In a robot's wrist this part takes torque from a long drive tube to a mitre gear. Measure from the gear's apex. The gear occupies 25.8 to 43 mm, with a splined 20 mm bore of eight teeth, 3.08 mm wide and 1.9 mm high, and is clamped by an M6 screw and washer; retaining compound takes up the play on the teeth's flanks. Two taper roller bearings, 20 x 42 x 15 mm, span 60 to 135 mm back to back, with a 45 mm spacer between their inner rings. A 1 mm shim and a 16 mm spacer fill the space from the gear to the bearings, and the stack is tightened from the gear's end. The steel tube begins at 147 mm; it is 45 mm outside with a 37 mm bore 41 mm deep. Peak torque is 120 N m, in both directions, and no play is allowed at the tube. Make four yearly.

The stub steps from a small bearing journal to a large tube spigot, so I turn it from one bar of 42CrMo4. The 20 mm journal runs to 135 mm, where a 26.6 mm shoulder stops the bearing's inner ring without touching its rollers.

A 44 mm collar seats on the tube's end. Behind it a 37.04 mm spigot, 40 mm long, is pressed into the bore. Two 8 mm cross holes at 159 and 175 mm, at right angles, are reamed for pins through tube and stub. If one pin took all 120 N m, it would shear at about 64 MPa.

At the other end eight grooves, 3.2 x 2 mm, carry the gear. Their 16 mm core is the weakest section, with about 149 MPa in torsion, and it sets the material. The tip stops 0.5 mm inside the gear, so the M6 screw clamps the gear and bearing stack.

The model, in CadQuery:

```python
"""Drive stub."""

from math import radians, tan
import cadquery as cq

WRIST_Y = 1082
MITRE_BACK = 44
MITRE_TOE = 25.8
JOURNAL = 20
MITRE_SHIM = 1
GROOVES = 8
GROOVE_W = 3.2
GROOVE_DEPTH = 2
STUB_SPAN = 75
SPACER = 16
NUT_D = 37
DRIVE_TUBE_Y = (-660, 935)
STUB_PINS = {923: 0, 907: 90}  # place along the robot's arm, where the gear's apex is at WRIST_Y, and angle of the two cross pins, as long as the tube is wide
STUB_L = 40
PITCH = {3: 0.5, 4: 0.7, 5: 0.8, 6: 1, 8: 1.25, 10: 1.5, 12: 1.75, 16: 2}


def tap(d, depth):
    """A tapped hole's tool, from the origin along z: the thread, then its core hole with the drill's point."""
    r = round(d - PITCH[d], 1) / 2
    core = depth + 3 * PITCH[d]
    return (
        cq.Workplane("XZ")
        .polyline([(0, 0), (d / 2, 0), (d / 2, depth), (r, depth), (r, core), (0, core + r / tan(radians(59)))])
        .close()
        .revolve(360, (0, 0), (0, 1))
    )


def spline_grooves(start, end, d=JOURNAL, width=GROOVE_W):
    """Along a journal, between the centres of their round ends."""
    groove = (
        cq.Workplane("YZ", origin=(d / 2 - GROOVE_DEPTH, 0, (start + end) / 2))
        .slot2D(end - start + width, width, 90)
        .extrude(GROOVE_DEPTH + 0.2)
    )
    return [groove.rotate((0, 0, 0), (0, 0, 1), k * 360 / GROOVES) for k in range(GROOVES)]


SHAFT_TIP = MITRE_TOE + 0.5  # the end washer bears on the hub, not on the shaft
END_GROOVES = (SHAFT_TIP - GROOVE_W, MITRE_BACK - MITRE_SHIM)


def mitre_end(shaft):
    """Splines and end thread of a shaft whose origin is its mitre gear's apex."""
    for groove in spline_grooves(*END_GROOVES):
        shaft = shaft.cut(groove)
    return shaft.cut(tap(6, 14).translate((0, 0, SHAFT_TIP)))


WRIST_BEARINGS_Y = (WRIST_Y - MITRE_BACK - SPACER - STUB_SPAN, WRIST_Y - MITRE_BACK - SPACER)


def cylinder(r, start, end):
    return cq.Workplane("XY", origin=(0, 0, start)).circle(r).extrude(end - start)


def make_drive_stub():
    r, seat, end, spigot = JOURNAL / 2, WRIST_Y - WRIST_BEARINGS_Y[0], WRIST_Y - DRIVE_TUBE_Y[1], NUT_D / 2 + 0.02
    lead = 0.5
    part = (
        cylinder(r, SHAFT_TIP, seat).faces("<Z").edges().chamfer(lead)
        .union(cylinder(13.3, seat, end - 6).faces("<Z").edges().chamfer(lead))
        .union(cylinder(22, end - 6, end).edges("%CIRCLE").chamfer(lead))
        .union(cylinder(spigot, end, end + STUB_L).faces(">Z").edges().chamfer(lead))
    )
    part = mitre_end(part)
    for y, angle in STUB_PINS.items():
        pin = cq.Workplane("YZ", origin=(0, 0, WRIST_Y - y)).circle(8 / 2).extrude(NUT_D, both=True)
        part = part.cut(pin.rotate((0, 0, 0), (0, 0, 1), angle))
    return part


result = make_drive_stub()
```
